The user takes hold of this cover to aim a lamp, with up to 20 N. It hides an E27 bulb holder 40 mm across and hangs on the end of the lamp's arm, whose M10x1 thread, 12 mm long with flats 8.5 mm apart, enters the middle of its top. Inside the top go an 18 mm toothed washer and a nut 3 mm high. The lamp runs on 230 V, so a metal cover must be earthed, through this washer and nut to the earthed arm. Depths count from the top's outer face. At 45 mm the shade's flat ring, with a 41 mm hole, is pressed up against the cover's open end and needs a level seat there. The shade's wires start 26 mm from the axis at that level. At 8.6 mm, facing one of the flats, a locking screw in the holder must be reached with a 1.5 mm hexagon key. A 60 W bulb warms it. Quantity: 10,000 a year.

Warmth, a firm grip and a clamped top speak for metal, and a round cover with a closed top suits deep drawing. I use 0.5 mm DC01, because its weight hangs at the arm's end. The flat blank is about 96 mm before trimming, 2.3 times the cup's 42 mm, too much for one draw, so I plan three. Piercing and powder coating follow. Powder insulates, so the washer's teeth must bite through it to the steel to earth the cup, and each finished lamp's earth test must include the cup.

An outside diameter of 42 mm leaves 0.5 mm round the holder. The top edge has a 6 mm radius, which helps the draw and suits the hand.

For the shade's ring I turn the mouth out into a 50 mm flange, 1 mm clear of the wires. The wall runs into it on a 2.4 mm radius, which leaves a flat seat 1.6 mm wide.

The top's hole is 10.3 mm with flats 8.8 mm apart, so the cup can't spin on the arm. A 4 mm hole in the side lets the key in.

The part in FreeCAD (millimetres):

```python
"""Holder cup, drawn upside down: z is the depth from the top's outer face."""

import math

import FreeCAD as App
import Part
from FreeCAD import Vector

M10_HOLE = 10.3  # for the M10x1 lamp thread
FLATS_HOLE = 8.8
NUT_H = 3
CUP_D, CUP_R = 42, 6
CUP_H, CUP_T = 45, 0.5
KEY_HOLE = 4  # in the cup's back, to the holder's locking screw
FLANGE_D, FLANGE_R = 50, 2.4  # the shade's seat
LOCK_Z = 4.5
LOCK_T = 0.6
HOLDER_Z = CUP_T + LOCK_T + NUT_H  # the holder stands on the cup's own nut


def keyed_hole():
    """For a ferrule's thread with its two flats."""
    length = M10_HOLE + 1
    flats = Part.makeBox(
        length, FLATS_HOLE, CUP_T, Vector(-length / 2, -FLATS_HOLE / 2, 0)
    )
    return Part.makeCylinder(M10_HOLE / 2, CUP_T).common(flats)


def cup_form(inset):
    """The cup's outside or, drawn in by its wall, its inside."""
    r, under = CUP_D / 2 - inset, CUP_H - CUP_T + inset
    top_r, flange_r = CUP_R - inset, FLANGE_R + inset
    bulge = 1 - math.sqrt(0.5)

    p1 = Vector(0, 0, inset)
    p2 = Vector(r - top_r, 0, inset)
    p3 = Vector(r, 0, inset + top_r)
    p4 = Vector(r, 0, under - flange_r)
    p5 = Vector(r + flange_r, 0, under)
    p6 = Vector(FLANGE_D / 2, 0, under)
    p7 = Vector(FLANGE_D / 2, 0, under + CUP_T)
    p8 = Vector(0, 0, under + CUP_T)
    # the wall runs round into the flange and into the top
    top_mid = Vector(r - top_r * bulge, 0, inset + top_r * bulge)
    flange_mid = Vector(r + flange_r * bulge, 0, under - flange_r * bulge)

    outline = [
        Part.LineSegment(p1, p2),
        Part.Arc(p2, top_mid, p3),
        Part.LineSegment(p3, p4),
        Part.Arc(p4, flange_mid, p5),
        Part.LineSegment(p5, p6),
        Part.LineSegment(p6, p7),
        Part.LineSegment(p7, p8),
        Part.LineSegment(p8, p1),
    ]
    profile = Part.Face(Part.Wire([g.toShape() for g in outline]))
    return profile.revolve(Vector(0, 0, 0), Vector(0, 0, 1), 360)


key_hole = Part.makeCylinder(
    KEY_HOLE / 2, CUP_D, Vector(0, 0, HOLDER_Z + LOCK_Z), Vector(0, 1, 0)
)

cup = cup_form(0).cut(cup_form(CUP_T)).cut(keyed_hole()).cut(key_hole)

result = cup
Part.show(result)
```
